In a three-jaw gripper this lever turns the piston rod's 4 mm axial stroke into 4 mm of radial jaw travel, and 1,500 are needed a year. From its pivot, a 3 mm hardened pin in a fork slot 4.1 mm wide, the rod's axis is 13 mm inward, with a groove 4.04 mm wide round a 4.7 mm neck that moves 2 mm to either side of the pivot's level. The slide lies below, with a window 4.04 mm wide whose floor is 11 mm down and which also moves 2 mm to either side of the pivot; each end may have to pass 362 N in greased contact.

Equal strokes call for equal arms at a right angle. The rod's neck begins 10.65 mm from the pivot, so an arm of 8.5 mm with a 4 mm round end clears it by 0.15 mm. The lever then swings 13.6 degrees each way.

A round end pressing with 362 N on a flat face reaches about 1,360 MPa in the contact. That calls for a hard surface, so the lever is milled from 16MnCr5 flat bar, case hardened, and ground on its sides and in the bore.

The arms taper from the hub to a neck about 3 mm wide, which leaves the ends free to roll in groove and window. At the hub's edge the arm is 4.2 mm wide and bends at 362 × 5.5/(4 × 4.2²/6) = 169 MPa. The bore is 3.03 mm, and the lever is 4 mm thick, 0.1 mm less than its slot.

The model, in OpenSCAD:

```openscad
// Elbow lever. The pivot is the z axis; the arms point to -x and -y

$fn = 96;

EDGE = 0.3;   // chamfer at both mouths of the bore
MOUTH = 0.2;  // chamfer on the lever's outer edges
FINE = 0.03;  // play in ground or bored seats that have no hard coat
DOWEL_D = 3;  // DIN 6325 m6, hardened
ARM = 8.5;
KNUCKLE_D = 4;
HUB_D = 6;
LEVER_T = 4;
ARM_ROOT_W = 5.2;
ARM_NECK_W = 2.4;
NECK_R = 1.6;
LEVER_BORE = DOWEL_D + FINE;
eps = 0.01;

// Taper of an arm's flanks, and where the hub and a knuckle meet their fillets
lean = atan((ARM_ROOT_W - ARM_NECK_W) / 2 / ARM);
root_reach = ARM_ROOT_W / 2 * cos(lean) + NECK_R;
neck_reach = ARM_NECK_W / 2 * cos(lean) + NECK_R;
hub_end = 90 + lean + acos(root_reach / (HUB_D / 2 + NECK_R));
neck_end = 90 + lean - acos(neck_reach / (KNUCKLE_D / 2 + NECK_R));

// The point r out along a direction.
function polar(r, angle) = [r * cos(angle), r * sin(angle)];

// Arcs are [centre, radius, first angle, last angle] of the outward normal;
// a negative radius makes a hollow arc.
function knuckle(turn) =
    let (c = polar(-ARM, turn), reach = KNUCKLE_D / 2 + NECK_R)
    [
        [c + polar(reach, turn + neck_end), -NECK_R, turn + 90 + lean, turn + neck_end],
        [c, KNUCKLE_D / 2, turn + neck_end, turn + 360 - neck_end],
        [c + polar(reach, turn - neck_end), -NECK_R, turn + 360 - neck_end, turn + 270 - lean]
    ];

lever_arcs = concat(
    [
        [[0, 0], HUB_D / 2, 90 - hub_end, hub_end],
        [polar(HUB_D / 2 + NECK_R, hub_end), -NECK_R, hub_end, 90 + lean]
    ],
    knuckle(0),
    [[polar(-root_reach / cos(45 - lean), 45), -NECK_R, 270 - lean, 180 + lean]],
    knuckle(90),
    [[polar(HUB_D / 2 + NECK_R, 90 - hub_end), -NECK_R, 360 - lean, 450 - hub_end]]
);

// Round arcs leave their end points to the fillets beside them.
function lever_outline(inset, z) = [
    for (a = lever_arcs)
        let (n = ceil(abs(a[3] - a[2]) / 360 * $fn), skip = a[1] > 0 ? 1 : 0)
        for (i = [skip : n - skip])
            let (p = a[0] + polar(a[1] - inset, a[2] + (a[3] - a[2]) * i / n))
            [p[0], p[1], z]
];

module lever_body() {
    layers = [
        lever_outline(MOUTH, -LEVER_T / 2),
        lever_outline(0, -LEVER_T / 2 + MOUTH),
        lever_outline(0, LEVER_T / 2 - MOUTH),
        lever_outline(MOUTH, LEVER_T / 2)
    ];
    n = len(layers[0]);
    polyhedron(
        points = [for (layer = layers) for (p = layer) p],
        faces = concat(
            [[for (i = [0 : n - 1]) i]],
            [[for (i = [0 : n - 1]) 4 * n - 1 - i]],
            [
                for (k = [0 : 2], i = [0 : n - 1], half = [0, 1])
                    let (j = (i + 1) % n, low = k * n, high = low + n)
                    half == 0 ? [low + i, high + i, high + j]
                              : [low + i, high + j, low + j]
            ]
        ),
        convexity = 6
    );
}

// Cutter for the through bore with a chamfer at both mouths
module bore() {
    r = LEVER_BORE / 2;
    top = LEVER_T / 2;
    rotate_extrude()
        polygon([
            [0, -top - eps],
            [r + EDGE + eps, -top - eps],
            [r, -top + EDGE],
            [r, top - EDGE],
            [r + EDGE + eps, top + eps],
            [0, top + eps]
        ]);
}

difference() {
    lever_body();
    bore();
}
```
